Needed: 270 a year of a small rib that stops the foot of a welded steel box from bending up where floor studs pull on it.

- It stands in the corner between a vertical wall and a horizontal foot plate, and is joined to both. Wall and foot plate are themselves joined along that corner by a fillet weld of up to 6 mm.
- Measured from that corner, the wall is 78 mm high and the foot plate reaches out 60 mm.
- The nearest stud stands 32 mm out from the wall and 60 mm to one side. Its washer is 30 mm across, and a socket must get onto the nut.
- One stud pulls with up to 14 kN.
- The frame is stress-relieved and painted, and people reach in here with bare hands.

Since it is joined to a steel wall and foot all round, the rib is S235 plate, laser-cut, with no bend or machining.

It goes right up to the top of the 78 mm wall, because height gives the stiffness. The bevel at its inner corner leaves 68 mm of that against the wall. If one rib took a whole stud's moment, the section there would see 14,000 × 32 / (10 × 68² / 6) = 58 MPa, which S235 bears easily, so 10 mm of thickness is ample and suits the fillet welds. It also leaves the stud's socket free.

The foot reaches 54 mm out from the wall and stops 6 mm short of the plate's edge, so the weld can run round the end. The sloping side does not run out to points. It ends in an 8 mm flat at the top and an 8 mm upright at the front, since a feather edge would melt away under the arc. Tumbling breaks the edges before welding.

The inner corner has a bevel of 10 mm × 45°, cut with the outline. A square corner would run into the 6 mm fillet between wall and foot plate, and the rib could not sit against both. The bevel clears that fillet even if the 6 mm is measured across its throat, which makes its legs 6 × √2 = 8.5 mm.

The part in CadQuery (millimetres):

```python
"""Inner gusset, drawn lying flat: the origin is the corner of wall and foot plate, x runs out along the foot plate and y up the wall."""

import cadquery as cq

BASE_H = 112
FOOT_T, WALL_T, PAD_T = 12, 10, 22
WALL_H = BASE_H - FOOT_T - PAD_T
FOOT_IN = 60
GUSSET_TOP = 8
GUSSET_BACK = 6
GUSSET_BEVEL = 10  # clears the fillet weld between wall and foot plate


def gusset_outline(foot):
    return [(GUSSET_BEVEL, 0), (foot - GUSSET_BACK, 0), (foot - GUSSET_BACK, GUSSET_TOP), (GUSSET_TOP, WALL_H), (0, WALL_H), (0, GUSSET_BEVEL)]


foot = FOOT_IN

result = cq.Workplane("XY").polyline(gusset_outline(foot)).close().extrude(WALL_T)
```
